Inside a robot's forearm, a hollow shaft carries the drive from the elbow to the wrist. Please design its long middle piece. At each end it takes a steel stub with a spigot of 31.65 mm diameter, 25 long; the stubs' shoulders are 927 mm apart. The stubs run in ball bearings whose middles are 1.0 m apart.

It turns at up to 2,000 rpm with 16 N m. A second shaft, 14.3 mm across and 0.6 kg/m, runs inside it at up to 3,000 rpm. A plastic steady, 31.45 mm across and 30 long, guides that shaft at mid-length. The steady has a groove 4.4 mm wide round its middle, and something must stand in it so that the steady can't wander. The forearm's bore is 118 mm, and this stretch runs dry. 300 a year.

At 16 N m strength is no issue; what counts is that a metre of shaft runs true at 2,000 rpm. A tube is stiff for its weight and leaves the middle free for the second shaft.

Drawn S355 tube of 38.1 x 3.175 mm has a 31.75 mm bore, which at its nominal size fits the stubs' spigots with 0.1 mm. Mills hold such a bore only to about 0.15 mm either way, so the sawn ends are gauged, and a tight one is bored to 31.75 mm, 26 deep. The tube is sawn to 927 mm and welded to both stubs. Such tube may come bowed by 1.5 mm in a metre, and welding can add to that; so the welded shaft is straightened to a run-out of 0.3 mm at mid-length, and its bearing seats are ground after that. Torsion gives 16,000 x 19.05 / 107,100 = 2.8 MPa. Taken as pinned at its bearings and loaded with the inner shaft's mass, it would whirl near 5,500 rpm, well over twice its top speed.

The one feature is a 4 mm hole, reamed through one wall at mid-length. A short dowel pressed in there stands in the steady's groove and keeps it in place.

The part in CadQuery (millimetres):

```python
"""Drive tube. It lies along z from 106 to 1,033, measured from the wrist's centre toward the elbow."""

import cadquery as cq

STUB_FRONT, STUB_REAR, STUB, GEAR_STUB, DRIVE_TUBE = 34, 1113, (23, 52, 80, 105), (27, 44, 72, 97), (38.1, 3.175)

TUBE_ID = DRIVE_TUBE[0] - 2 * DRIVE_TUBE[1]
TUBE_SPAN = (STUB_FRONT + GEAR_STUB[2], STUB_REAR - STUB[2])
STEADY_AT = sum(TUBE_SPAN) / 2

tube = (
    cq.Workplane("XY", origin=(0, 0, TUBE_SPAN[0]))
    .circle(DRIVE_TUBE[0] / 2)
    .circle(TUBE_ID / 2)
    .extrude(TUBE_SPAN[1] - TUBE_SPAN[0])
)

# Reamed hole for the steady pin, through the +x wall only
STEADY_PIN = (
    cq.Workplane("YZ", origin=(DRIVE_TUBE[0] / 2, 0, STEADY_AT))
    .circle(4 / 2)
    .extrude(-(DRIVE_TUBE[1] + 0.5 + 1))
)

result = tube.cut(STEADY_PIN)
```
